- Bottom plate of a delivery drone's centre frame; 30 a year, used in salt air.
- Datum: craft centre, x to port, y aft.
- Six arm root blocks stand on it, one every 60° from +x. Each has four M4 threads, 131 and 151 mm out and 18 mm either side of the arm line.
- A hard landing puts 1.8 kN in the plate's plane at one block.
- Four M4 pillars stand at (±112, ±62).
- A module of about 150 N hangs from four M5 screws at (±80, ±80), driven from below; a spanner cannot reach above.
- Two tail spars lie from y = 113 to 261, with flanges from x = ±18 to ±32 and 3.3 mm holes at x = ±26, y = 120, 187 and 254.
- A circuit board stands on six M3 points: radius 76 at 30, 90, 150, 210 and 330°, and (0, -54).
- Battery leads rise through a 25 mm grommet at (0, -130).
- The hull closes behind y = 265.

Everything here fastens to one flat sheet, so the plate is a laser-cut blank of 1.5 mm 6061, anodised against the salt.

The landing load of 1.8 kN is shared by four M4 screws. Each bears on the sheet with 450 N / (4 × 1.5 mm²) = 75 MPa, which the alloy takes easily.

The outline is a hexagon with a straight edge across each block, plus a tail that runs to y = 262 to cover the spars. The tail is 72 mm wide, narrowing to 64 mm, so the spar flanges lie on it, all but the tips of their rear corners.

The M5 points have 6.4 mm holes for clinch nuts, since no spanner reaches them. The board's points have 4.2 mm holes for pressed-in standoffs. Large round holes and two windows on the centre line take out metal away from the screw rows.

The part in CadQuery (millimetres):

```python
"""Lower plate."""

import math
import cadquery as cq


def sin(angle):
    return math.sin(math.radians(angle))


def cos(angle):
    return math.cos(math.radians(angle))


def polar(r, angle):
    return r * cos(angle), r * sin(angle)


def turned(x, y, angle):
    return x * cos(angle) - y * sin(angle), x * sin(angle) + y * cos(angle)


def both_sides(points):
    return [(side * x, *rest) for side in (1, -1) for x, *rest in points]


ARMS = (0, 60, 120, 180, 240, 300)  # anticlockwise from port
RIVET_HOLE = 3.3
SHEET = 1.5
BLOCK_R = 141
BLOCK_HOLES = [(x, y) for x in (-10, 10) for y in (-18, 18)]
POSTS = both_sides([(112, 62), (112, -62)])
SPAR_X = 18
SPAR_Y = 187
SPAR_HOLES = [(8, y) for y in (-67, 0, 67)]
SPAR_SCREWS = both_sides([(SPAR_X + x, SPAR_Y + y) for x, y in SPAR_HOLES])
HANGERS = both_sides([(80, 80), (80, -80)])
RISER = (0, -130)
RISER_HOLE = 25
POWER_BOARD_HOLES = [polar(76, a) for a in (30, 90, 150, 210, 330)] + [(0, -54)]
STANDOFF_D = 4.2
CLEAR = {2.5: 2.9, 3: 3.4, 4: 4.5, 5: 5.5}
CLINCH_HOLE = {2.5: STANDOFF_D, 3: STANDOFF_D, 4: 5.4, 5: 6.4}


def holes(d, at):
    return cq.Workplane("XY").pushPoints(at).circle(d / 2).extrude(SHEET)


def windows(width, height, at, r=8):
    return cq.Workplane("XY").pushPoints(at).rect(width, height).extrude(SHEET).edges("|Z").fillet(r)


def outline(points, r):
    """A polygon as a sketch, with its corners rounded."""
    return cq.Sketch().polygon([*points, points[0]]).vertices().fillet(r)


def mirrored(points):
    """A port half outline, closed by its starboard half."""
    return [*points, *[(-x, y) for x, y in points[::-1]]]


BLOCK_SCREWS = [turned(BLOCK_R + x, y, a) for a in ARMS for x, y in BLOCK_HOLES]


def frame_plate():
    """The six-sided plate with its tail tongue and the holes for the root blocks and pillars."""
    corners = [turned(BLOCK_R + 18, y, a) for a in (-60, 0, 60) for y in (-26, 26)]
    return (
        cq.Workplane("XY")
        .placeSketch(outline(mirrored([*corners, (36, 175), (32, 262)]), 6))
        .extrude(SHEET)
        .cut(holes(CLEAR[4], BLOCK_SCREWS + POSTS))
    )


def make_lower_plate():
    return (
        frame_plate()
        .cut(holes(RIVET_HOLE, SPAR_SCREWS))
        .cut(holes(CLINCH_HOLE[5], HANGERS))
        .cut(holes(CLINCH_HOLE[3], POWER_BOARD_HOLES))
        .cut(holes(RISER_HOLE, [RISER]))
        .cut(holes(36, [polar(96, a) for a in ARMS] + [(0, -88)]))
        .cut(holes(92, [(0, 14)]))
        .cut(windows(36, 70, [(0, 200)]))
        .cut(windows(36, 44, [(0, 114)]))
    )


result = make_lower_plate()
```
